Two joints of a motor's encoder housing need a seal against dust and drips, both with the same part if possible: 10,000 a year. Dimensions are from the motor's axis.

Both joints are 57.2 mm square with 2.5 mm corner radii, and metal stops hold them 0.5 mm apart, give or take 0.1. Four screws pass on a 49 mm square. At one joint each screw is ringed by a metal land 5.6 across, which must touch metal through the gasket. At the other, a round spigot of 49.9 diameter passes through the middle, and the housing's wall narrows to 3.6 mm at the centre of each side. The screws' bosses reach in to 20.1 from both centrelines. The joints are opened for repairs and must seal again.

The stops fix the gap, so the gasket must be soft and clearly thicker than 0.5 mm. Solid rubber would push the stops apart or bow the cover; foam gives way. At 0.8 mm it is squeezed by 0.3. With the sheet 0.1 thin and the gap 0.1 wide, 0.1 mm of squeeze remains.

One shape serves both joints by meeting the tighter demand at each place. The opening is 50.4 mm between opposite sides, which clears the spigot by 0.25 mm and leaves a band 3.4 mm wide on the narrow wall. In the corners it closes in round the screws, where 5.8 mm holes let the lands through.

The thinnest strip, outside those holes, is 1.2 mm, so it needs care in handling. A steel-rule die cuts opening, holes and rim from sheet, which is cheap for a flat part.

CAD program (build123d, mm):

```python
"""Housing gasket."""

import math
from build123d import *

SQUARE, CORNER_R = 57.2, 2.5
HOUSING_FILLET = 1.2
COVER_PITCH = 49
LAND_D = 5.6
GASKET_T = 0.8
GASKET_IN, GASKET_BOSS_R, GASKET_HOLE = 50.4, 4.7, LAND_D + 0.2


def polar(r, angle):
    return (r * math.cos(math.radians(angle)), r * math.sin(math.radians(angle)))


def turned(point, angle):
    c, s = polar(1, angle)
    return (point[0] * c - point[1] * s, point[0] * s + point[1] * c)


def corners(pitch):
    return [turned((pitch / 2, pitch / 2), 90 * k) for k in range(4)]


def outline(points):
    """A face through (x, y) or (x, y, corner radius)."""
    with BuildSketch() as sketch:
        Polygon(*[p[:2] for p in points], align=None)
        for radius in {p[2] for p in points if len(p) > 2}:
            fillet([sketch.vertices().sort_by_distance((*p[:2], 0))[0] for p in points if p[2:] == (radius,)], radius)
    return sketch.sketch


def window_points(width, boss_r):
    """A square opening that leaves a boss round each cover screw."""
    half, inset = width / 2, COVER_PITCH / 2 - boss_r
    quarter = [(half, inset, HOUSING_FILLET), (inset, inset, 2), (inset, half, HOUSING_FILLET)]
    return [(*turned(p, 90 * k), p[2]) for k in range(4) for p in quarter]


with BuildPart() as gasket:
    with BuildSketch():
        RectangleRounded(SQUARE, SQUARE, CORNER_R)
        add(outline(window_points(GASKET_IN, GASKET_BOSS_R)), mode=Mode.SUBTRACT)
    extrude(amount=GASKET_T)
    with Locations(*corners(COVER_PITCH)):
        Hole(GASKET_HOLE / 2)

result = gasket.part
```
